This part carries half a pallet, 4.9 kN centred 550 mm from its heel, and enters an opening 350 mm wide. It stands on four lugs, 12.7 mm thick, 25.8 mm either side of its middle and 178.7 and 945.7 mm from the heel; each has a tongue 20 long and 5.5 high, midway between two M6 threads 46 apart. Two rollers also run beneath it, from 32 to 106 and from 799 to 873 mm. From the lug tops, nothing may rise over 12 mm, and the floor is 85.7 mm down. A sheet shroud 164.8 mm wide hangs inside from 3 mm pins 244 and 924 mm along and 62.7 down; at full lift its top is 50 mm down, and the sides must stay shut. A 44 mm caster cap at 1,056 mm needs access from above. 400 a year.

A channel folded from 6.35 mm S235 gives a flat top, stiff sides and a cover for the shroud in one piece. It is 180 wide, which leaves 1.25 mm beside the shroud, and 74 deep. The sides then lap the raised shroud by nearly 18 mm and stay 18 mm off the floor.

The longest span is 694 mm, between a lug and a raised roller. Even with the whole load at its middle: 4.9 kN × 694 / 4 = 850 N m, over 18,250 mm³, is 47 MPa.

Four slots take the lugs' tongues, so the fork finds its place as it is lowered. Eight countersunk M6 screws leave the top flat. Small holes in the sides hold the shroud's pins.

The last 66 mm narrow to 96, to steer into the opening, and the sides' lower corners are clipped. A 60 mm hole over the caster lets its cap out.

CAD program (CadQuery, mm):

```python
"""Fork. Its origin is on the top face, at the heel."""

import math
import cadquery as cq

SIDES = (-1, 1)  # left, right
FORK_T = 6.35
BAR = 12.7
FORK_R = 6.5
CLEARANCE = {3: 3.4, 4: 4.5, 5: 5.5, 6: 6.6, 8: 9}
FORK_W = 180
FORK_L = 1150
FORK_Z = 92
FORK_SKIRT_Z, FORK_TIP_L, FORK_TIP_W = 18, 66, 96
FORK_WINDOW_D, FORK_TOE = 60, 8
BACK_Y = 620
HEEL_Y = BACK_Y + 6
SIDE_PLAY = 0.4
TIP_CASTER_Y = 1682
LINK_L = 150
ROLLER_D = 30
CORE_W = 36
BUSH_FLANGE = 1
FOOT_Z, HEAD_Z = 39.5, FORK_Z - FORK_T - ROLLER_D / 2
SPAN = math.sqrt(LINK_L**2 - (HEAD_Z - FOOT_Z) ** 2)
STATIONS = (658, 1425)  # the rollers with the fork down, on the same scale as HEEL_Y
INNER_LINK_X = CORE_W / 2 + BUSH_FLANGE + SIDE_PLAY
LUG_SCREWS_W = 46
LUG_TENON = (20, 5.5)
SHROUD_PIN_D = 3
SHROUD_PIN_Z = FORK_SKIRT_Z + 5
SHROUD_PINS_Y = (870, 1550)


def bar(width, length, bottom, top, radius):
    """Runs from the heel, with its upper long edges rounded."""
    return (
        cq.Workplane("XY", origin=(0, 0, bottom))
        .box(width, length, top - bottom, centered=(True, False, False))
        .edges("|Y and >Z")
        .fillet(radius)
    )


def channel(width, deep, thickness, radius):
    """Hangs from z = 0 and runs from the heel to the fork's taper, where its lower corners are clipped."""
    end = FORK_L - FORK_TIP_L
    return (
        bar(width, end, -deep, 0, radius + thickness)
        .cut(bar(width - 2 * thickness, end, -deep, -thickness, radius))
        .faces("<Z")
        .edges(">Y")
        .chamfer(FORK_TOE)
    )


end, tab = FORK_L - FORK_TIP_L, FORK_W / 2 - FORK_R - FORK_T - 2
lugs = [(s * (INNER_LINK_X + BAR / 2), y + SPAN - HEEL_Y) for y in STATIONS for s in SIDES]
lug_screws = [(x, y + t * LUG_SCREWS_W / 2) for x, y in lugs for t in SIDES]

tip = (
    cq.Workplane("XY")
    .polyline([(-tab, end), (tab, end), (FORK_TIP_W / 2, FORK_L), (-FORK_TIP_W / 2, FORK_L)])
    .close()
    .extrude(-FORK_T)
    .edges("|Z and >Y")
    .fillet(20)
)

shroud_pins = (
    cq.Workplane("YZ")
    .pushPoints([(y - HEEL_Y, SHROUD_PIN_Z - FORK_Z) for y in SHROUD_PINS_Y])
    .circle(SHROUD_PIN_D / 2)
    .extrude(FORK_W / 2, both=True)
)

fork = (
    channel(FORK_W, FORK_Z - FORK_SKIRT_Z, FORK_T, FORK_R)
    .union(tip)
    .copyWorkplane(cq.Workplane("XY"))
    # mortises for the lugs
    .pushPoints(lugs)
    .rect(BAR + 0.8, LUG_TENON[0] + 0.8)
    .cutBlind(-FORK_T)
    .pushPoints([(0, TIP_CASTER_Y - HEEL_Y)])
    .hole(FORK_WINDOW_D)
    # for ISO 10642 screws
    .pushPoints(lug_screws)
    .cskHole(CLEARANCE[6], 2 * 1.12 * 6, 90)
    .cut(shroud_pins)
)

result = fork
```
